Meltwater and wash water in a blast chiller's food chamber must run off through one drain. This piece is the chamber's floor; 1,500 a year.

Datum: floor of the room, under the middle of the cabinet's front frame; x right, y rearward, z up, in mm.

- The chamber's 0.8 mm stainless walls stand on it at z = 428, inner faces at x = ±312 and y = 644, front ends at y = 16. They are welded to it all round.
- A plastic strip 2 mm thick is glued on its front edge, from y = 16 to 24.
- The drain sits at x = 190, y = 420: a 20 mm stem with a flange 32 mm across and 2 mm thick, which must not hold back water.
- A deck lies below at z = 366; leave at least 25 mm for foam beside the drain.
- A panel's lower edge hangs at z = 414, y = 468; a cloth must pass under it.
- Water must drain from every side, and corners must wipe clean.
- Backed by foam; sees -35 to +70 °C, cleaners and a dropped pan.

Water has to fall toward an off-centre point from all sides, which folds can't give without seams. I press the floor from one 0.8 mm sheet of 304, which also welds to the walls. At 1,500 a year a single-stroke tool is worth having.

A flat rim at z = 428 reaches 8 mm past the walls' inner faces and gives them a seat to weld on. Inside it the pan sinks 32 mm beside the drain, to z = 396. That leaves 29 mm for foam and a gap for the cloth. The bottom falls 1 degree to the drain, and a well 2 mm deep lets the flange lie flush, with 27 mm of foam beneath. But the well is 50 mm wide and the flange 32 mm: left open, the ring round the flange, 9 mm wide at the top and 2 mm deep, would hold about 1.7 ml of water. So it is filled flush with food-grade silicone sealant when the drain is set.

The pan's sides slope only 25 degrees from level. The sheet there stretches by about 1/cos 25° = 1.10, which 304 takes in one draw. Plan corners of 80 mm and 8 mm radii at the bends help the draw and wipe clean. A rim that was level inside the walls too would hold water, on a strip about 4 mm wide along them and 40 mm across in the corners. So that part falls 2 degrees to the pan, and 1.4 degrees along the valley in each corner; only the outer 8 mm is level, as the seat. The ridge where the fall meets the pan's sides turns by 11 degrees along the walls and at most 24 in the corners; it is drawn sharp, and polished round on the tool.

The blank is laser cut. The 20.5 mm drain hole is pierced after pressing, so that it isn't pulled out of shape.

The part in CadQuery (millimetres):

```python
"""Liner floor."""

import math
import cadquery as cq

HALF = 375
SKIN = 0.8
SEAM = 20
REAR = 705
OPEN_X = 310
OPEN_BOTTOM = 430
BREAKER_T = 2
LINER_X, LINER_FRONT, LINER_BACK = OPEN_X + BREAKER_T, 16, 644
RIM = OPEN_BOTTOM - BREAKER_T
FLOOR_SINK, FLOOR_SLOPE, FLOOR_FALL, FLOOR_CORNER, FLOOR_FILLET = 32, 25, 1, 80, 8  # the floor is a pressed pan that falls to the drain from all sides
FLOOR = RIM - FLOOR_SINK
FLOOR_PAN, FLOOR_PAN_Y, FLOOR_LAP = (612, 608), 334, 8
RIM_FALL = 2  # the rim falls to the pan from the walls and the front strip; outside them it is a level seat
FLOOR_SIZE, FLOOR_Y = (2 * (LINER_X + FLOOR_LAP), LINER_BACK + FLOOR_LAP - LINER_FRONT), (LINER_FRONT + LINER_BACK + FLOOR_LAP) / 2
DRAIN_AT = (190, 420)
DRAIN_D = 20
DRAIN_HEAD = (32, 2)
DRAIN_HOLE = DRAIN_D + 0.5
DRAIN_WELL = 50  # round the drain's flange it is filled flush with silicone


def block(xs, ys, zs):
    """A box between two values on each axis."""
    centre = tuple(sum(v) / 2 for v in (xs, ys, zs))
    return cq.Workplane("XY", origin=centre).box(*(abs(b - a) for a, b in (xs, ys, zs)))


def pan_form(top, depth, corner):
    """The pan's straight room: sloped sides with conical corners, down from its top."""
    run = depth / math.tan(math.radians(FLOOR_SLOPE))
    x, y = (size / 2 - FLOOR_CORNER for size in FLOOR_PAN)  # centres of the corners

    def section(plane, half, length):
        wide, narrow = half + corner, half + corner - run
        return (
            cq.Workplane(plane, origin=(0, FLOOR_PAN_Y, top))
            .polyline([(-wide, 0), (wide, 0), (narrow, -depth), (-narrow, -depth)])
            .close()
            .extrude(length, both=True)
        )

    pan = section("XZ", x, y).union(section("YZ", y, x))
    cone = cq.Solid.makeCone(corner - run, corner, depth, angleDegrees=90)
    for px, py, turn in ((x, y, 0), (-x, y, 90), (-x, -y, 180), (x, -y, 270)):
        pan = pan.union(cone.moved(cq.Location((px, FLOOR_PAN_Y + py, top - depth), (0, 0, 1), turn)))
    return pan


def rim_form(top):
    """The room above the rim's fall; it runs on up into the room over the seat."""
    fall = math.tan(math.radians(RIM_FALL))

    def section(plane, half):
        wide, high = half + FLOOR_LAP, FLOOR_LAP * fall
        return (
            cq.Workplane(plane, origin=(0, FLOOR_PAN_Y, top))
            .polyline([(-wide, high), (wide, high), (0, -half * fall)])
            .close()
            .extrude(HALF, both=True)
        )

    return section("XZ", LINER_X).intersect(section("YZ", (LINER_BACK - LINER_FRONT - FLOOR_LAP) / 2))


def floor_form(under):
    """The room above the liner's floor, or above a face so far under it."""
    grow, well, deep = 2 * under * math.tan(math.radians(FLOOR_SLOPE / 2)), DRAIN_WELL / 2, DRAIN_HEAD[1]
    lip, foot = (well + grow / 2, 0), (well + grow / 2 - deep / math.tan(math.radians(FLOOR_SLOPE)), -deep)
    section = (
        cq.Sketch()
        .polygon([
            (0, -deep),
            foot,
            lip,
            (REAR, (REAR - lip[0]) * math.tan(math.radians(FLOOR_FALL))),
            (REAR, 2 * FLOOR_SINK),
            (0, 2 * FLOOR_SINK),
            (0, -deep),
        ])
        .vertices(cq.selectors.NearestToPointSelector((*foot, 0)))
        .fillet(FLOOR_FILLET + under)
        .reset()
        .vertices(cq.selectors.NearestToPointSelector((*lip, 0)))
        .fillet(FLOOR_FILLET - under)
        .reset()
    )
    # with a well, so that the drain lies flush
    funnel = (
        cq.Workplane("YZ", origin=(*DRAIN_AT, FLOOR - under))
        .placeSketch(section)
        .revolve(360, (0, 0, 0), (0, 1, 0))
    )
    top = RIM - under
    form = pan_form(top, FLOOR_SINK + deep + 1, FLOOR_CORNER + grow / 2).intersect(funnel)
    form = (
        form.edges()
        .filter(
            lambda e: e.geomType() != "LINE"
            and FLOOR - under + 0.5 < e.Center().z < RIM - FLOOR_SINK / 2
            and e.BoundingBox().zlen < FLOOR_SINK / 3
        )
        .fillet(FLOOR_FILLET + under)
    )
    mouth = cq.selectors.BoxSelector(
        (-HALF + 1, -SEAM * 2 + 1, top - 0.5), (HALF - 1, REAR - 1, top + 0.5), boundingbox=True
    )
    return (
        form.union(block((-HALF, HALF), (-SEAM * 2, REAR), (top, RIM + 40)))
        .edges(mouth)
        .fillet(FLOOR_FILLET - under)
        .union(rim_form(top))
    )


drain = cq.Workplane("XY", origin=(*DRAIN_AT, FLOOR)).circle(DRAIN_HOLE / 2).extrude(6, both=True)

result = (
    cq.Workplane("XY", origin=(0, FLOOR_Y, RIM))
    .box(*FLOOR_SIZE, 3 * FLOOR_SINK)
    .intersect(floor_form(SKIN))
    .cut(floor_form(0))
    .cut(drain)
)
```
